- Carries the 24 V terminals upright inside a machine's cabinet.
- Datum: the cabinet floor and the middle of a steel angle that is welded to it. The angle has two M5 threads, 70 mm to each side of the middle and 16 mm up, and the part stands against its upright leg.
- On the other face sits a DIN rail, 250 mm long, upright on the middle line. It starts 20 mm above the floor, and its M5 screws lie at 32 and 258 mm.
- Rail and terminals weigh 0.35 kg. The fitter pushes on them with a screwdriver.
- Clear width is 210 mm, between a swinging cable loop and a tray.
- A loose strand must not find earth through the part. Dry air.
- 500 a year.

A loose strand must not find earth, so the board itself insulates: phenolic laminate, routed from sheet.

It is 10 mm thick. The M5 threads for the two rail screws are tapped straight into it. The screws are 10 mm long and pass 1 mm of rail, which leaves 9 / 0.8 = 11.25 turns engaged, so no nuts are needed behind. The thickness also keeps the board stiff, as it is held only along its foot while the fitter pushes on terminals higher up.

The width of 200 mm leaves 5 mm to each side of the 210 mm space. The board ends 300 mm up, 30 mm above the rail. Its lower edge stays 2 mm off the floor, so the screws and not the edge set its height. Two 5.5 mm holes, 140 mm apart, match the angle, and they lie well outside the terminals, where a key reaches them. The corners are rounded to 3 mm.

CAD program (OpenSCAD, mm):

```openscad
// Mounting board, drawn lying flat: y is the height above the cabinet floor, x = 0 the angle's middle.
// The rail sits on z = 0, and the angle's upright leg bears on the back, z = -10.

$fn = 96;
eps = 0.01;

CLEARANCE = 5.5;  // M5, ISO 273, medium

BOARD_T = 10;
BOARD_SIZE = [200, 300];
S_BOARD = [for (x = [-70, 70]) [x, 16]];  // Mounting board screws, M5
S_RAIL = [for (y = [12, 238]) [0, y]];    // Rail screws
S_RAIL_D = 5;
RAIL_AT = [0, 20];

module rect(x0, x1, y0, y1, r) {
    offset(r) offset(delta = -r)
        translate([x0, y0]) square([x1 - x0, y1 - y0]);
}

// Holes right through the board
module holes(spots, d) {
    for (spot = spots)
        translate([spot[0], spot[1], -BOARD_T - eps])
            cylinder(d = d, h = BOARD_T + 2 * eps);
}

difference() {
    translate([0, 0, -BOARD_T])
        linear_extrude(BOARD_T)
            rect(-BOARD_SIZE[0] / 2, BOARD_SIZE[0] / 2, 2, BOARD_SIZE[1], 3);
    holes(S_BOARD, CLEARANCE);
    translate(RAIL_AT) holes(S_RAIL, S_RAIL_D);
}
```
